- Rigid internal gear of a strain wave unit, turning with the output two teeth per input turn.
- Datum: its seat on the inner ring, positive forward.
- Inner ring: 48.00 mm bore, 4.5 mm deep; M2 threads on a 56 mm circle from 45°.
- Output cover, in front: 62.00 mm skirt bore reaching 4 mm back; four M2 screws from 0° on that circle enter 4.4 mm.
- Sixteen M3 bolts pass from 11.25°, and a 2 mm dowel at 22.5°.
- Mating sleeve: 100 teeth, module 0.4, 20°, shift 4.6, tips 43.85 mm when round. It is sprung oval by 0.28 mm in radius, 2.2 mm forward; its teeth reach from -2.7 to 6.1 mm and its end is at 6.3 mm.
- Backlash below 30 arcsec; both joints grease-tight.
- 16 N m rated, 70 N m momentary.
- One special cutter allowed; 1,500 a year.

A sleeve of 100 teeth that gains two per turn needs 102 here. The one special cutter is a broach, shaped to the path of the sleeve's teeth, so the teeth run through the full 9 mm from face to face. Ductile iron broaches cleanly and its graphite helps sliding teeth. The blank is turned from cast tube.

- Tips at 43.5 mm clear the sleeve by 0.1 mm on its short axis. Roots at 44.55 mm leave 0.07 mm on the long one.
- Each gap opens to 0.96 mm at the tip, so a loaded tooth enters clear of the corners.
- The body is 6.5 mm wide and so covers the sleeve's end.
- The 48.01 mm spigot and 62.01 mm outside are light presses, ground true to the teeth, because they centre the mesh.
- Grooves 0.8 mm deep in both faces squeeze 1 mm O-rings.
- Screw heads sink 2.4 mm, below the cover's seat.

CAD program (build123d, mm):

```python
"""Circular spline."""

import math
from build123d import *

EDGE = 0.2  # broken edge
LEAD = 0.3  # lead-in of seats and spigots
PILOT_TIGHT = 0.01
SCREWS = {
    2: dict(pitch=0.4, hole=2.4, bore=4.4, sink=2.4, head=3.8, socket=1.5),
    2.5: dict(pitch=0.45, hole=2.9, bore=5.0, sink=2.7, head=4.5, socket=2.0),
    3: dict(pitch=0.5, hole=3.4),
}
HOST_M = 3  # both flanges take M3 bolts, clearance to ISO 273 medium
HOST_HOLE = SCREWS[HOST_M]["hole"]
OUTPUT_PCD, OUTPUT_HOLES = 56, 16
OUTPUT_FIRST = 180 / OUTPUT_HOLES
STACK_SCREWS = 4  # in each cover and in the circular spline
COVER_M = 2
SPLINE_M = 2
SPLINE_SCREW_FIRST = 45
DOWEL_HOLE = 2.05
OUTPUT_DOWEL_AT = 22.5
FLEX_TEETH = 100
SPLINE_TEETH = FLEX_TEETH + 2
SPLINE_TIP_D, SPLINE_WAIST_D, SPLINE_ROOT_D = 43.5, 44, 44.55
GAP_AT_TIP, GAP_AT_WAIST, GAP_AT_ROOT = 0.96, 0.5, 0.195  # widths of the ring's tooth gap; its tips are relieved, so that a loaded tooth enters clear of their corners
SPIGOT_D = 48
SPLINE_GROOVE, SPIGOT_GROOVE = (47.5, 50.5, 0.8), (48.5, 51.5, 0.8)  # inside, outside and depth
SPLINE_D, SPLINE_W, SPIGOT_L = 62, 6.5, 2.5


def turned(*corners):
    """Half the section of a turned piece. A corner is (diameter, z) or (diameter, z, chamfer); a negative chamfer is a radius."""
    with BuildSketch(Plane.XZ) as section:
        Polygon(*[(d / 2, z) for d, z, *_ in corners], align=None)
        for d, z, size in [c for c in corners if len(c) == 3]:
            corner = section.vertices().sort_by_distance((d / 2, z, 0))[0]
            chamfer(corner, size) if size > 0 else fillet(corner, -size)
    return section.sketch


def circle_of(pcd, count, first=0):
    """The (x, y) of evenly spaced holes."""
    turns = [math.radians(first + 360 * k / count) for k in range(count)]
    return [(pcd / 2 * math.cos(t), pcd / 2 * math.sin(t)) for t in turns]


def on_face(z, places, outward=1):
    """Places on the face at z, for holes that go in against its outward direction."""
    return Locations(*[Location((x, y, z), (0 if outward > 0 else 180, 0, 0)) for x, y in places])


def counterbores(m, through):
    CounterBoreHole(SCREWS[m]["hole"] / 2, SCREWS[m]["bore"] / 2, SCREWS[m]["sink"], through)


def face_groove(groove, z, outward):
    inside, outside, depth = groove
    return turned((inside, z), (outside, z), (outside, z - outward * depth), (inside, z - outward * depth))


OUTPUT_BOLTS = circle_of(OUTPUT_PCD, OUTPUT_HOLES, OUTPUT_FIRST)
COVER_SCREWS = circle_of(OUTPUT_PCD, STACK_SCREWS)
SPLINE_SCREWS = circle_of(OUTPUT_PCD, STACK_SCREWS, SPLINE_SCREW_FIRST)
OUTPUT_DOWEL = circle_of(OUTPUT_PCD, 1, OUTPUT_DOWEL_AT)


def tooth_gap():
    """One gap of the circular spline, on +x: straight flanks at the root, then convex arcs that follow a flexspline tooth on its way out and fall back from it toward the tip."""
    root, waist = Vector(SPLINE_ROOT_D, GAP_AT_ROOT) / 2, Vector(SPLINE_WAIST_D, GAP_AT_WAIST) / 2
    tip = Vector(math.sqrt(SPLINE_TIP_D ** 2 - GAP_AT_TIP ** 2), GAP_AT_TIP) / 2
    inside = tip + Vector(-EDGE, EDGE / 2)
    with BuildSketch() as gap:
        with BuildLine():
            Polyline((root.X, 0), root, waist)
            TangentArc(waist, tip, tangent=waist - root)
            Polyline(tip, inside, (inside.X, 0))
            mirror(about=Plane.XZ)
        make_face()
    return gap.sketch


spigot, outside = SPIGOT_D + PILOT_TIGHT, SPLINE_D + PILOT_TIGHT
with BuildPart() as spline:
    revolve(turned(
        (SPLINE_TIP_D, -SPIGOT_L, LEAD), (spigot, -SPIGOT_L, LEAD), (spigot, 0), (outside, 0, LEAD),
        (outside, SPLINE_W, LEAD), (SPLINE_TIP_D, SPLINE_W, LEAD)), Axis.Z)
    revolve(face_groove(SPIGOT_GROOVE, 0, -1), Axis.Z, mode=Mode.SUBTRACT)
    revolve(face_groove(SPLINE_GROOVE, SPLINE_W, 1), Axis.Z, mode=Mode.SUBTRACT)
    for places, d in ((OUTPUT_BOLTS, HOST_HOLE), (COVER_SCREWS, COVER_M), (OUTPUT_DOWEL, DOWEL_HOLE)):
        with on_face(SPLINE_W, places):
            CounterSinkHole(d / 2, d / 2 + LEAD, SPLINE_W, 90)
    with on_face(SPLINE_W, SPLINE_SCREWS):
        counterbores(SPLINE_M, SPLINE_W)
    with BuildSketch(Plane.XY.offset(-SPIGOT_L)):
        with PolarLocations(0, SPLINE_TEETH):
            add(tooth_gap())
    extrude(amount=SPIGOT_L + SPLINE_W, mode=Mode.SUBTRACT)

result = spline.part
```
